A small flying camera hangs between two upright plates at a quadcopter's nose, and this is one of them. Take the camera's screw centre as datum, x forward and y up: four M2 screws sit on a 6 mm circle round it, one each ahead, behind, above and below. The floor lies at y -12.45 and the deck's underside at y 12.55; both are 2.5 mm thick and have a slot, 6.25 x 2.75 mm, centred at x 4.4. The deck must rest on its posts and never on this plate. One post's surface begins at x 7.7. The load is only the camera's own, and 2,000 plates are used a year.

With so little load, the slots settle the design. They are 2.75 mm wide, so I mill the plate from 2.5 mm phenolic laminate and let tabs hold it top and bottom, without brackets or screws. The body is 24.9 mm high in a 25 mm space, which leaves the deck on its posts.

Each tab is 6 mm long and 2.5 mm high, flush with the far face of its slot to within 0.1 mm, with small chamfers to find the way in. The tabs sit at the front edge, x 7.4, just clear of the post. Behind them the plate runs back to x -11.8, and this long shoulder keeps it from rocking. A cutter would leave a radius where tab meets shoulder, so a 1.8 mm round relief there lets the shoulder seat. The camera holes are 2.1 mm. The rear edge has a shallow notch.

CAD program (CadQuery, mm):

```python
"""Camera plate. Drawn flat about the middle of its screw holes; y is upward in the frame."""

import cadquery as cq

PLATE_T = 2.5
CORNER_R = 1.2
LEAD_IN = 0.3
M2_CLEAR = 2.1
POST_L = 25
CAMERA_X, CAMERA_CIRCLE = 91.3, 6
CAMERA_BACK, CAMERA_FRONT = 79.5, 98.7
CAMERA_NOTCH, CAMERA_NOTCH_L = 2.5, 10
TAB_L = 6
SHOULDER_RELIEF_D = 1.8
CAMERA_H = POST_L - 0.1  # the deck bears on the posts, not on the camera plates

back, front, half = CAMERA_BACK - CAMERA_X, CAMERA_FRONT - CAMERA_X, CAMERA_H / 2
tab_back, tab_top = front - TAB_L, half + PLATE_T
notch_bottom, notch_top = back + CAMERA_NOTCH, CAMERA_NOTCH_L / 2 + CAMERA_NOTCH
notch_box = cq.selectors.BoxSelector(
    (back - 1, -notch_top - 1, -1), (notch_bottom + 1, notch_top + 1, PLATE_T + 1)
)

plate = (
    cq.Workplane("XY")
    .moveTo(front, 0)
    .lineTo(front, tab_top)
    .lineTo(tab_back, tab_top)
    .lineTo(tab_back, half)
    .threePointArc(  # lets the shoulder seat
        (tab_back - SHOULDER_RELIEF_D / 2, half - SHOULDER_RELIEF_D / 2),
        (tab_back - SHOULDER_RELIEF_D, half),
    )
    .lineTo(back, half)
    .lineTo(back, notch_top)
    .lineTo(notch_bottom, CAMERA_NOTCH_L / 2)
    .lineTo(notch_bottom, 0)
    .close()
    .extrude(PLATE_T)
    .mirror("XZ", union=True)
)
plate = plate.edges("|Z").edges(notch_box).fillet(CORNER_R)
plate = plate.edges("|Z and (>Y or <Y)").chamfer(LEAD_IN)
plate = (
    plate.faces(">Z")
    .workplane(origin=(0, 0, 0))
    .polarArray(CAMERA_CIRCLE / 2, 0, 360, 4)
    .hole(M2_CLEAR)
)

result = plate
```
